The piece that a visitor's hand pushes on a plotter's start or stop button. Heights are from the circuit board's face, on the button's axis.

- Housing: 19.6 mm square inside with 1 mm corner radii. Its front wall lies from 14.4 to 16 mm, with a cross-shaped opening 15.4 mm over round-ended arms 4.4 mm wide, and 8.4 mm round in the middle.
- Spring: 16 mm outside diameter, standing on the board. It gives 1.6 N at 13.2 mm and 2.4 N at 11.2 mm, and needs to be kept central.
- Switch: 6 mm square, tip 3.4 mm across at 5 mm. It needs 1.6 N and is to be met after 2 mm of travel.
- Stand at least 5 mm proud of the housing.
- Accept a kit cross axle (4.7 mm across, arms 1.8 mm thick) 7.4 mm deep in the front, for larger heads.
- Must not jam when pushed off centre. Two a year.

Off-centre pushes decide the shape. A flat disc would cock in the housing, so the piece has a square skirt, 19.2 mm wide with 0.2 mm of play on each side. From the skirt's lower edge to the outside of the front wall it is guided over almost 13 mm.

The skirt's 1.2 mm walls leave a 16.8 mm square inside, which centres the 16 mm spring. The spring bears at 13.2 mm. Above it a 1.2 mm flange rests against the front wall.

A post of 3.6 mm hangs in the middle and ends at 10 mm. Glue a rubber pad of 40 Shore A under it, 3.6 mm across and 3 mm thick, which meets the switch after 2 mm. The switch clicks at about 2.5 mm, at 2.6 + 1.6 = 4.2 N. Visitors do strike a stop button, and a broken switch no longer stops the plotter, so the skirt is 10 mm long: it lands on the board after 3.2 mm and takes the blow. A skirt of 7 mm would end 6.2 mm above the board and never land, and a hard blow would go into the switch. One of 11.2 mm would land after 2 mm, before the click. A push off centre tilts the skirt within its play and lands a corner up to 0.5 mm early, at 2.7 mm, which is still after the click. In a blow the pad gives by about 1 mm and passes only some 10 N to the switch. Before each day's use, push each button at the rim of its head, all the way round: it must click every time. If its pad came off, it wouldn't click at all.

The cross is 15 mm over arms 4 mm wide and stands 7 mm proud. Its 8 mm middle gives the axle hole enough wall; the hole is 0.08 mm tight.

PA12, sintered with the cross up, suits two pieces.

The part in FreeCAD (millimetres):

```python
"""Plunger."""

import math
import FreeCAD as App
import Part
from FreeCAD import Vector

U = 8  # one stud of the kit, here the diameter of the cross's middle
AXLE, AXLE_ARM, AXLE_CORE = 4.7, 1.8, 3  # the kit's cross axle
PRINTED_GRIP = 0.08
AXLE_STUB = 7.4
LEAD_IN = 0.3
BUTTON_SWITCH_H = 5
BUTTON_PAD_T = 3  # the rubber pad that is glued under the post
BUTTON_NOSE = 16
BUTTON_FRONT = 1.6
CROSS_SPAN, CROSS_ARM, CROSS_PROUD, BUTTON_TRAVEL = 15, 4, 7, 2
SKIRT_W, SKIRT_L, SKIRT_WALL = 19.2, 10, 1.2  # guides the plunger over almost 13 mm, so that it doesn't cock, and lands on the board after 3.2 mm
SPRING_FITTED = 13.2


def rounded_box(width, height, radius, z):
    """A square box with rounded upright edges, centred on the z axis."""
    box = Part.makeBox(width, width, height, Vector(-width / 2, -width / 2, z))
    upright = [e for e in box.Edges if abs(e.Vertexes[0].Z - e.Vertexes[1].Z) > 0.01]
    return box.makeFillet(radius, upright)


def crossed_bars(span, straight, width, height):
    """Two crossed bars with round ends, from z = 0 up; their sides are straight over the given length."""
    x, y, end = straight / 2, width / 2, span / 2
    a, b = Vector(-x, -y, 0), Vector(x, -y, 0)
    c, d = Vector(x, y, 0), Vector(-x, y, 0)
    outline = Part.Wire([
        Part.LineSegment(a, b).toShape(),
        Part.Arc(b, Vector(end, 0, 0), c).toShape(),
        Part.LineSegment(c, d).toShape(),
        Part.Arc(d, Vector(-end, 0, 0), a).toShape(),
    ])
    bar = Part.Face(outline).extrude(Vector(0, 0, height))
    return bar.fuse(bar.rotated(Vector(0, 0, 0), Vector(0, 0, 1), 90))


def axle_hole(deep, grip=PRINTED_GRIP):
    """A cross hole from z = 0 down."""
    span, arm = AXLE - grip, AXLE_ARM - grip
    hole = crossed_bars(span, math.sqrt(span**2 - arm**2), arm, deep)
    hole = hole.fuse(Part.makeCylinder((AXLE_CORE - grip) / 2, deep)).removeSplitter()
    return hole.translated(Vector(0, 0, -deep))


def cross_tip(height):
    tip = crossed_bars(CROSS_SPAN, CROSS_SPAN - CROSS_ARM, CROSS_ARM, height)
    return tip.fuse(Part.makeCylinder(U / 2, height)).removeSplitter()


def plunger_room():
    """The inside of the skirt, round the post whose pad meets the switch."""
    room = rounded_box(SKIRT_W - 2 * SKIRT_WALL, SKIRT_L, 1, -SKIRT_L)
    post = SPRING_FITTED - BUTTON_SWITCH_H - BUTTON_TRAVEL - BUTTON_PAD_T
    return room.cut(Part.makeCylinder(1.8, post, Vector(0, 0, -post)))


def make_plunger():
    """The red cross of a push button; its flange stands on z = 0, above the skirt and 13.2 mm above the board's face."""
    flange = BUTTON_NOSE - BUTTON_FRONT - SPRING_FITTED
    tip = BUTTON_NOSE + CROSS_PROUD - SPRING_FITTED
    plunger = rounded_box(SKIRT_W, SKIRT_L + flange, 1.5, -SKIRT_L)
    rim = [e for e in plunger.Edges if e.CenterOfMass.z > flange - 0.01]
    plunger = plunger.makeChamfer(LEAD_IN, rim)
    plunger = plunger.fuse(cross_tip(tip)).removeSplitter()
    plunger = plunger.cut(plunger_room())
    plunger = plunger.cut(axle_hole(AXLE_STUB).translated(Vector(0, 0, tip)))
    return plunger.removeSplitter()


result = make_plunger()
Part.show(result)
```
